On an 8 mm shaft in a small gear drive, a gear's shim of 12 mm outside diameter and a bearing's inner ring of 11.5 mm stand 3.9 mm apart, and one end screw clamps the whole stack with up to 1.5 kN. The piece between them sets the gear's place along the shaft, so the two faces must stay square; it turns with the shaft inside a fixed ring of 16 mm bore, and it must not touch the bearing's seal, which starts just outside the inner ring. Yearly need: 300.

The job is to pass a clamping force squarely over 3.9 mm, so a plain ring does it: 303 stainless, turned from bar, with both faces ground parallel. Any tilt in it would tilt the gear.

The bore is 8.1 mm. That slides freely over the shaft and leaves the faces, not the bore, to align it. The outside is 10.4 mm, inside the bearing's inner ring by more than 0.5 mm all round, so it can't reach the seal, and 2.8 mm clear of the fixed ring.

All edges have 0.2 mm chamfers, which keep burrs off the clamped faces. They leave a contact area of π/4 x (10.0² - 8.5²) = 22 mm². At 1.5 kN that is about 69 MPa, which this steel carries without yielding.

The model, in build123d:

```python
"""Input spacer. Between the input gear's shim and the lower bearing's inner ring."""

import math
from build123d import *

HEIGHT = 79.5
SPINDLE_Z = 10
CENTRES = 55.5
COUNTER_Z = SPINDLE_Z + CENTRES
GEAR_BEARING_W = 6
LOCK_L = 5.2
SPIGOT_H = 3
LOWER_BEARING_Z = LOCK_L - SPIGOT_H + 0.2  # the fixed ring, LOCK_L long, ends 0.2 mm inside the spigot of the part that holds it
GEAR_BACK = 12
SHIM_T = 0.5  # nominal: picked by the gauged depth of the bearing's face, before the gear goes on
GEAR_SHOULDER = GEAR_BACK + SHIM_T
SHOULDER_D, SPACER_BORE = 10.4, 8.1
INPUT_LOWER = HEIGHT + LOWER_BEARING_Z + GEAR_BEARING_W - COUNTER_Z
INPUT_SPACER = INPUT_LOWER - GEAR_BEARING_W - GEAR_SHOULDER


def broken(corners):
    """Points (r, z) of a half section; a third number chamfers that corner."""
    points = []
    for before, corner, after in zip(corners[-1:] + corners[:-1], corners, corners[1:] + corners[:1]):
        here = corner[:2]
        if len(corner) == 2:
            points.append(here)
            continue
        for other in (before[:2], after[:2]):
            share = corner[2] / math.dist(here, other)
            points.append(tuple(a + (b - a) * share for a, b in zip(here, other)))
    return points


def half_section(corners):
    with BuildSketch(Plane.XZ) as section:
        Polygon(*broken(corners), align=None)
    return section.sketch


def ring_section(inner, outer, length, edge=0.2):
    return [(inner / 2, 0, edge), (outer / 2, 0, edge), (outer / 2, length, edge), (inner / 2, length, edge)]


with BuildPart() as spacer:
    revolve(half_section(ring_section(SPACER_BORE, SHOULDER_D, INPUT_SPACER)), Axis.Z)

result = spacer.part
```
